- Fixed inner section of a drone's folding arm. Datum: its inboard end, distances outward along its axis.
- 0 to 40 mm: clamped in a 40.1 mm seat, with a vertical M4 bolt across it at 20 mm.
- 155 to 213 mm: bonded in a hinge socket of 40.1 mm bore. M3 screws in the socket act as pegs: top and bottom at 165, 180 and 195 mm, both sides at 165 and 195 mm.
- The rotor pulls up with 137 N at 588.5 mm.
- Supply leads lie inside in a loose coil and need 34 mm of clear bore.
- Outdoor use, constant vibration.
- Yearly need: 2,000.

Bending at the clamp decides this part. At the cross bolt the moment is 137 N × 568.5 mm = 78 N m.

A 40 mm tube with a 1 mm wall fits both bores and leaves 38 mm for the leads. Net of the bolt holes its section modulus is about 1,006 mm³, so the stress is 77 MPa. At the edge of a hole it may reach three times that, about 230 MPa. 7075-T6 carries this with a good margin; 6061 would be near its yield.

Stock tube is sawn to 213 mm, so that it ends at the socket's stop. One jig places the 4.2 mm bolt holes and ten 3.2 mm peg holes, each 0.2 mm over its screw. On sharp edges the supply leads would chafe through under vibration. So the inner edge at both ends has a 0.3 mm chamfer, and every hole is deburred inside and out, all before anodising. Anodising protects the surface.

The model, in OpenSCAD:

```openscad
// Inner tube.

$fn = 96;

SEAT_FROM = 108;
SEAT_TO = 148;
SEAT_MID = (SEAT_FROM + SEAT_TO) / 2;
TUBE_D = 40;
TUBE_WALL = 1;
FOLD_X = 331;
TUBE_STOP = 10;
HINGE_SCREWS = [
    for (a = [0, 180], x = [-58, -43, -28]) [x, a],
    for (a = [90, 270], x = [-58, -28]) [x, a]
];  // place, angle from the top
PEG_PLAY = 0.2;
MOUTH_CHAMFER = 0.3;  // spares the leads; for their sake the holes are deburred too, inside and out

INNER_TUBE_L = FOLD_X - TUBE_STOP - SEAT_FROM;
EPS = 0.1;

// A tube up z from 0, its inner edge chamfered at both ends.
module tube(d, wall, length, mouth) {
    r = d / 2;
    inner = r - wall;
    rotate_extrude()
        polygon([
            [inner + mouth, 0],
            [r, 0],
            [r, length],
            [inner + mouth, length],
            [inner, length - mouth],
            [inner, mouth]
        ]);
}

// A place on a cylinder round x, at an angle from the top.
module radial(x, angle, r) {
    translate([x, 0, 0])
        rotate([angle, 0, 0])
            translate([0, 0, r])
                children();
}

// A hole from a place down its -z.
module bore(d, depth) {
    translate([0, 0, -depth])
        cylinder(d = d, h = depth + EPS);
}

difference() {
    rotate([0, 90, 0])
        tube(TUBE_D, TUBE_WALL, INNER_TUBE_L, MOUTH_CHAMFER);

    translate([SEAT_MID - SEAT_FROM, 0, 0])
        cylinder(d = 4 + PEG_PLAY, h = TUBE_D + 2 * EPS, center = true);

    // the hinge's screws stand in these as pegs
    for (s = HINGE_SCREWS)
        radial(FOLD_X + s[0] - SEAT_FROM, s[1], TUBE_D / 2)
            bore(3 + PEG_PLAY, 4);
}
```
